Ten fans in a cabinet's rear door are each changed by hand from the aisle. This part carries one fan, closes its opening, and keeps fingers off the blades.

Datum: centre of the part, x across, z up.
- Neighbours repeat every 200 mm across and 240 mm up.
- The door's opening spans x = ±87, z = −100.5 to 97, except at its corners, where the skin carries M4 threads at x = ±77, z = ±92.5, for press-in captive screws that need 5.6 mm holes.
- The fan blows out through a 149 mm bore centred at z = 10. It hangs on two press-in studs, 4 mm, at x = ±81, z = 10, and weighs under 2 kg.
- A pull handle's feet take M3 screws at x = ±42, z = −92.5.
- No 12 mm finger may enter; at least half the bore's area stays open for 663 m³/h.
- 10,000 a year.

With 10,000 a year and hundreds of holes in each, this is a stamping: flat 1.5 mm DC01, powder coated. The holes lie close together, so the tool spreads them over several stations.

Making the guard part of the plate saves a separate grille. Hexagons pack with even webs, so I use 6.5 mm across the flats on an 8 mm pitch. That gives (6.5/8)² = 66% open area, webs as wide as the sheet is thick, and holes far too small for a finger. The program would leave out any cell centred within 9 mm of a stud, but the nearest is 11.7 mm away, so the studs press into solid sheet.

The outline is 182 x 210 mm. It laps the door's opening by 4 mm or more all round and stops the module against the door's face. Between neighbours it leaves 18 mm across and 30 mm up, enough for fingers on the captive screws.

The part in FreeCAD (millimetres):

```python
"""Fan plate, drawn flat: y here is the brief's z (up), and z runs through the sheet, from the back at 0 to the front."""

from math import cos, hypot, pi, sin, sqrt
import FreeCAD as App
import Part
from FreeCAD import Vector

SKIN = 1.5
PLATE_W = 182
PLATE_H = 210
FAN_UP = 10
THUMBS = [(x, z) for z in (92.5, -92.5) for x in (-77, 77)]
STUDS = [(x, FAN_UP) for x in (-81, 81)]             # 172 mm fan: two holes 162 apart
GRIPS = [(x, -92.5) for x in (-42, 42)]
MESH, MESH_PITCH, MESH_R = 6.5, 8, 74.5


def hexagon(x, y):
    r = MESH / sqrt(3)
    corners = [Vector(x + r * cos(k * pi / 3), y + r * sin(k * pi / 3), 0) for k in range(6)]
    return Part.makePolygon(corners + corners[:1])


def circles(points, d):
    return [Part.Wire(Part.makeCircle(d / 2, Vector(x, y, 0))) for x, y in points]


mesh = [(MESH_PITCH * (i + j % 2 / 2), MESH_PITCH * sqrt(3) / 2 * j) for j in range(-12, 13) for i in range(-12, 12)]
mesh = [(y, x + FAN_UP) for x, y in mesh if hypot(x, y) < MESH_R]

w, h = PLATE_W / 2, PLATE_H / 2
wires = [Part.makePolygon([Vector(-w, -h, 0), Vector(w, -h, 0), Vector(w, h, 0), Vector(-w, h, 0), Vector(-w, -h, 0)])]
wires += [hexagon(*p) for p in mesh
          if min(hypot(p[0] - x, p[1] - z) for x, z in STUDS) > 9]      # a honeycomb, 66% open
wires += circles(THUMBS, 5.6)
wires += circles(GRIPS, 3.4)
wires += circles(STUDS, 4)
plate = Part.makeFace(wires, "Part::FaceMakerBullseye").extrude(Vector(0, 0, SKIN))

result = plate
Part.show(result)
```
